Two bearers under a boat's liquid tank need to hang from a cross beam at each end, and this part is the link at one end; the yearly need is 80. The beam's flat face is 76.2 mm high, with horizontal slots for M8 nuts 19.05 and 57.15 mm below its top. The bearers are 38.1 mm square, meet the part end-on with an M8 thread in their centres, 193.05 mm below the beam's top and 100 mm either side of the middle, and load it with 500 N downward, or as much sideways when the boat is tipped, in constant spray.

All the joints lie in one plane, so a flat plate does the whole job. It is laser-cut from 6.35 mm 5052-H32 and powder-coated.

The plate is 250 mm wide and 212 mm high, from the top of the beam to the underside of the bearers. Six 9 mm holes take the M8 screws: four into the beam's slots, directly above the bearers, and one into each bearer.

A window of 150 × 70 mm lightens the middle and leaves a leg 50 mm wide on each side. Hanging load gives each leg 250 / (50 × 6.35) = 0.8 MPa. Sideways, each leg bends over the window's height with 250 × 35 = 8,750 N mm, or about 3.3 MPa. One plate for both bearers also fixes their spacing.

The part in FreeCAD (millimetres):

```python
"""Hanger plate. Hangs the two bearers from a cross beam"""

import FreeCAD as App
import Part
from FreeCAD import Vector

SIDES = (-1, 1)  # port, starboard
CLEAR = {3: 3.4, 4: 4.5, 5: 5.5, 6: 6.6, 8: 9, 10: 11}  # clearance holes
PLATE = 6.35
GRID = 38.1
TOP = 524
SLOT_ZS = (TOP - GRID / 2, TOP - 1.5 * GRID)
BEARER_Y = 100
BEARER_TOP = 350
BEARER_Z = BEARER_TOP - GRID / 2
HANGER_WIDTH, HANGER_SCREW_YS, HANGER_WINDOW = 250, (-100, 100), (150, 70)


def pm(size):
    return (-size / 2, size / 2)


def rounded_box(xs, ys, r, thickness):
    """A box on z = 0 with its upright edges rounded."""
    box = Part.makeBox(xs[1] - xs[0], ys[1] - ys[0], thickness, Vector(xs[0], ys[0], 0))
    return box.makeFillet(r, [e for e in box.Edges if e.BoundBox.ZLength > thickness / 2])


def flat(plate, thickness, holes=(), windows=()):
    """A plate on z = 0: its outline, round holes (x, y, d) and windows."""
    drills = [Part.makeCylinder(d / 2, thickness + 2, Vector(x, y, -1)) for x, y, d in holes]
    return plate.cut(drills + list(windows))


holes = [(y, z - TOP, CLEAR[8]) for y in HANGER_SCREW_YS for z in SLOT_ZS] + [(s * BEARER_Y, BEARER_Z - TOP, CLEAR[8]) for s in SIDES]
window = rounded_box(pm(HANGER_WINDOW[0]), (-2 * GRID - 10 - HANGER_WINDOW[1], -2 * GRID - 10), 15, PLATE)
plate = rounded_box(pm(HANGER_WIDTH), (BEARER_Z - GRID / 2 - TOP, 0), 8, PLATE)

result = flat(plate, PLATE, holes, [window])
Part.show(result)
```
